Twenty a year of these housings form the head of an outdoor rover, holding a display in front and its boards behind. With the neck's axis and the head's underside as datum, the neck's flange is fixed from below by #4-40 screws 24 mm to either side and 11 mm ahead and behind, and a cable comes up the axis. The display, 192 x 96 mm and 180 g, has its back 34 mm ahead of the axis, M3 threads 72 mm to either side and 38 mm above and below its centre, and sockets 6 mm deep out to 72.5 mm each side. A board carrier of 112 x 78 mm has its front 24 mm ahead of the axis and #4 screws at 50 and 34 mm from the same centre; boards and cables reach 17.5 mm behind the axis, a removable cover must close the back, and full sun and 40 °C air are normal.

Twenty a year rule out a mould, and the boxy shape with posts inside suits filament printing. PETG stands the sun better than PLA, but not well enough here. In the rover's dark violet the shell takes up about 0.8 of the sun's 1000 W/m² and sheds some 20 W/m² per °C, so its wall runs 800 / 20 = 40 °C above the air, at 80 °C, before the display adds its own heat; PETG softens from about 70 °C. The shell must be printed in ASA, which keeps its shape to about 95 °C.

The shell follows the display's outline, 192 x 96 mm, and is 56 mm deep. That leaves 1.5 mm between the cables and a 3 mm cover set flush in the back. Walls are 3.6 mm; shallow panels 1.2 mm deep mark the sides and top.

A 3 mm front flange takes the display's screws from inside. Its window, 162 x 58 mm, lets the sockets through. Four round posts, 10 mm long from the front face, set the carrier at its distance. Square posts in the corners carry the cover.

All #4 screws go into brass inserts melted into 4 mm holes, because threads in the plastic would wear with repeated opening. Over the neck two rails thicken the floor to 8 mm for them, and a 20 mm hole passes the cable. The shell prints face down, and the rails' front ends slope so that they need little support.

The model, in build123d:

```python
"""Head shell. Stands on the neck's axis; the display goes on -Y."""

from build123d import *

ACRYLIC_T = 3
M3_HOLE = 3.4
INSERT_D, INSERT_L = 4, 5.7
HEAD_W, HEAD_H, HEAD_FRONT, HEAD_BACK, HEAD_WALL = 192, 96, -34, 22, 3.6
NECK_SCREWS = [(x, y) for x in (-24, 24) for y in (-11, 11)]
DISPLAY_SCREWS = [(x, z) for x in (-72, 72) for z in (-38, 38)]
BACK_SCREWS = [(x, z) for x in (-88, 88) for z in (-40, 40)]
CARRIER_SCREWS = [(x, z) for x in (-50, 50) for z in (-34, 34)]
CARRIER_Y = HEAD_FRONT + 10
X, Y, Z = Vector(1, 0, 0), Vector(0, 1, 0), Vector(0, 0, 1)


def drill(spots, d, depth, way=-Z):
    """Holes in the part being built, from each spot along a way."""
    for spot in spots:
        add(Solid.make_cylinder(d / 2, depth, Plane(Vector(spot), z_dir=way)), mode=Mode.SUBTRACT)


depth, middle = HEAD_BACK - HEAD_FRONT, (HEAD_BACK + HEAD_FRONT) / 2
front = Plane((0, HEAD_FRONT, HEAD_H / 2), x_dir=X, z_dir=-Y)
post_end = HEAD_BACK - ACRYLIC_T
with BuildPart() as piece:
    with BuildSketch(front) as walls:
        Rectangle(HEAD_W, HEAD_H)
        Rectangle(HEAD_W - 2 * HEAD_WALL, HEAD_H - 2 * HEAD_WALL, mode=Mode.SUBTRACT)
    extrude(walls.sketch, amount=-depth)
    with BuildSketch(front) as flange:
        Rectangle(HEAD_W, HEAD_H)
        RectangleRounded(HEAD_W - 30, HEAD_H - 38, 5, mode=Mode.SUBTRACT)
    extrude(flange.sketch, amount=-3)
    with BuildSketch(front) as corners:
        with Locations(BACK_SCREWS):
            Rectangle(10, 10)
    extrude(corners.sketch, amount=HEAD_FRONT - post_end)
    with BuildSketch(front) as posts:
        with Locations(CARRIER_SCREWS):
            Circle(4.5)
    extrude(posts.sketch, amount=HEAD_FRONT - CARRIER_Y)
    with BuildSketch(Plane.YZ) as rail:
        Polygon((-20, 1), (16, 1), (16, 8), (-15, 8), (-20, HEAD_WALL), align=None)
    for x in (-24, 24):
        extrude(rail.sketch.moved(Pos(x, 0, 0)), amount=4.5, both=True)
    with Locations([(x * HEAD_W / 2, middle, HEAD_H / 2) for x in (-1, 1)]):
        Box(2.4, depth - 14, HEAD_H - 18, mode=Mode.SUBTRACT)
    with Locations((0, middle, HEAD_H)):
        Box(HEAD_W - 18, depth - 14, 2.4, mode=Mode.SUBTRACT)
    drill([(0, 0, 0)], 20, HEAD_WALL, Z)
    drill([(x, y, 0) for x, y in NECK_SCREWS], INSERT_D, 8, Z)
    drill([(x, HEAD_FRONT, HEAD_H / 2 + z) for x, z in DISPLAY_SCREWS], M3_HOLE, 3, Y)
    drill([(x, post_end, HEAD_H / 2 + z) for x, z in BACK_SCREWS], INSERT_D, INSERT_L + 3, -Y)
    drill([(x, CARRIER_Y, HEAD_H / 2 + z) for x, z in CARRIER_SCREWS], INSERT_D, INSERT_L + 3, -Y)

result = piece.part
```
